The electrics of a 230 V incubator sit in a bay behind its hot chamber. This part carries them and holds the chamber's rear. Places are (x,y) in mm from the cabinet's middle, seen from the front.
- Case: 700 square, with a 650 square rear opening. The rim's outer face is 67.9 behind this part's front. Screws, 3.9 mm: (0,±337), (±337,0); shared with the rear cover: (±220,±337), (±337,±220).
- Chamber: M5 posts (±200,±200); 3.9 mm hanger screws (±259,20), (±259,100); 680 N down.
- Fan motor, 45 deep: (0,0), screws 72 square.
- Passing through: 10 mm probes (0,-85), (60,150); M12 heater nuts (±30,-110), tightened from the bay; 51 mm vent (-110,198.5); cables (305,305), (160,-204), (-130,-245).
- Power supply (-190,-70), pitch 122.5; relays (-60,-230), pitch 47.6, and (30,-230), pitch 44; board (200,-60), screws 110 x 70.
- M4 earth studs (-170,-285), (-100,-290).
- 600 a year.

One folded tray can be the mounting plate, the bay's side walls and the chamber's rear support. It drops into the case from behind, so the electrics can be fitted and wired on the bench first.

The floor is 644 mm square, 3 mm clear of the opening at each side. The sides run back to 27 mm flanges that lie on the case's rim. This leaves 67.9 mm between floor and cover, 23 mm more than the fan motor needs. Four of the flange's screws hold the pan alone, so the chamber stays supported with the cover off. The folded sides also stiffen the 1.21 mm sheet against the chamber's 680 N.

It is galvanised DX51D, laser-cut and folded. The zinc protects it without paint, so the earth tags sit on bare metal.

Holes of 30 mm let a box spanner reach the heater's nuts. The probes pass through 18 mm holes. The vent's is 60 mm, which keeps the hot tube at least 2 mm from the sheet.

CAD program (build123d, mm):

```python
"""Electrics pan."""

from itertools import pairwise, product as grid
from math import acos, radians, tan
from build123d import *

THIN = 0.91
SHEET = 1.21
BEND = 2 * SHEET
PILOT, CLEAR = 3.0, 4.5  # for 3.9 tapping screws
WIDTH, DEPTH, FOOT_H = 700, 635, 20
HALF, MID = WIDTH / 2, FOOT_H + WIDTH / 2
CASE_BACK = DEPTH - THIN - SHEET
REAR_ROW = 337
REAR_SCREWS = [*grid((-220, 220), (-REAR_ROW, REAR_ROW)), *grid((-REAR_ROW, REAR_ROW), (-220, 220))]
PAN_SCREWS = [(0, -REAR_ROW), (0, REAR_ROW), (-REAR_ROW, 0), (REAR_ROW, 0)]  # hold pan and chamber while the cover is off
BUSH_D = 12
REAR_Y = 524
PAN_Y = 565
HANGER_X = 250
HANGER_V = 60
HANGER_L = 120
HANGER_W = 18
HANGER_SCREWS = list(grid((-HANGER_X - HANGER_W / 2, HANGER_X + HANGER_W / 2), (HANGER_V - HANGER_L / 3, HANGER_V + HANGER_L / 3)))
POSTS = list(grid((-200, 200), (-200, 200)))
VENT_AT = (-110, 200)
VENT_FALL = 2
VENT_HOLE = 60
VENT_OUT = (VENT_AT[0], VENT_AT[1] - (DEPTH - REAR_Y) * tan(radians(VENT_FALL)))
HEATER_LEGS = [(-30, -110), (30, -110)]
SOCKET_HOLE = 30
SENSOR_AT = (0, -85)
CUT_OUT_AT = (60, 150)
FAN_SCREWS = list(grid((-36, 36), (-36, 36)))
PAN = 644
SUPPLY_AT, SUPPLY_PITCH, RELAY_AT, RELAY_PITCH = (-190, -70), 122.5, (-60, -230), 47.6
SAFETY_AT, SAFETY_PITCH = (30, -230), 44
UNIT_SCREWS = [*FAN_SCREWS, *[(x + s * pitch / 2, v) for (x, v), pitch in ((RELAY_AT, RELAY_PITCH), (SAFETY_AT, SAFETY_PITCH)) for s in (-1, 1)]]
HARNESS_AT = (305, 305)
EARTH_AT = (-170, -285)
STRAPS_AT = (-100, -290)
STRAP_HOLE = (-130, -245)
CONTROL_AT = (200, -60)
CONTROL_SCREWS = list(grid((-55, 55), (-35, 35)))
CONNECTOR_AT = (160, 166 - MID)
CUT = Mode.SUBTRACT


def folded(points, t, r=None):
    """The section of a sheet that lies to the left of a line of points; r is the inside radius of its bends."""
    points, left = [Vector(p) for p in points], Vector(0, 0, 1).cross
    ways = [(b - a).normalized() for a, b in pairwise(points)]
    with BuildSketch() as section:
        with BuildLine():
            for skin in (0, t):
                start = points[0] + left(ways[0]) * skin
                for corner, (a, b) in zip(points[1:], pairwise(ways)):
                    setback = ((r or t) + t * (a.cross(b).Z > 0)) * tan(acos(a.dot(b)) / 2)
                    leg = Line(start, corner - a * setback + left(a) * skin)
                    start = corner + b * setback + left(b) * skin
                    TangentArc(leg @ 1, start, tangent=a)
                Line(start, points[-1] + left(ways[-1]) * skin)
            for end in (0, -1):
                Line(points[end], points[end] + left(ways[end]) * t)
        make_face()
    return section.sketch


def channel(points, length, t, r=None):
    """A folded sheet along x; points are (y, z)."""
    with BuildPart() as part:
        with BuildSketch(Plane.YZ):
            add(folded(points, t, r))
        extrude(amount=length / 2, both=True)
    return part.part


def both_sides(points):
    """One side of a section, then its mirror image."""
    return points + [(-y, z) for y, z in reversed(points)]


def holes(places, d, z=0, depth=None):
    """Holes along z in the part that is being built: through, or a depth each way from z."""
    with Locations(*[(x, y, z) for x, y in places]):
        Cylinder(d / 2, 2 * (depth or 100), mode=CUT)


def pair(centre, pitch):
    return [(centre[0] + side * pitch / 2, centre[1]) for side in (-1, 1)]


def moved(places, by):
    return [(x + by[0], y + by[1]) for x, y in places]


deep = CASE_BACK + SHEET - PAN_Y
with BuildPart() as pan:
    rim = [(HALF - 1, SHEET - deep), (PAN / 2, SHEET - deep), (PAN / 2, 0)]
    with PolarLocations(0, 2, 0, 180):
        add(channel(both_sides(rim), PAN - 2 * BEND, SHEET))
    holes(REAR_SCREWS + PAN_SCREWS + HANGER_SCREWS, CLEAR)
    holes(POSTS, 5.5)
    holes([(0, 0), SENSOR_AT, CUT_OUT_AT], 18)
    holes(HEATER_LEGS, SOCKET_HOLE)
    holes([VENT_OUT], VENT_HOLE)
    holes([HARNESS_AT, CONNECTOR_AT, STRAP_HOLE], BUSH_D)
    holes(UNIT_SCREWS, PILOT)
    holes(pair(SUPPLY_AT, SUPPLY_PITCH), 2.3)
    holes(moved(CONTROL_SCREWS, CONTROL_AT), 4.2)
    holes([EARTH_AT, STRAPS_AT], 4)

result = pan.part
```
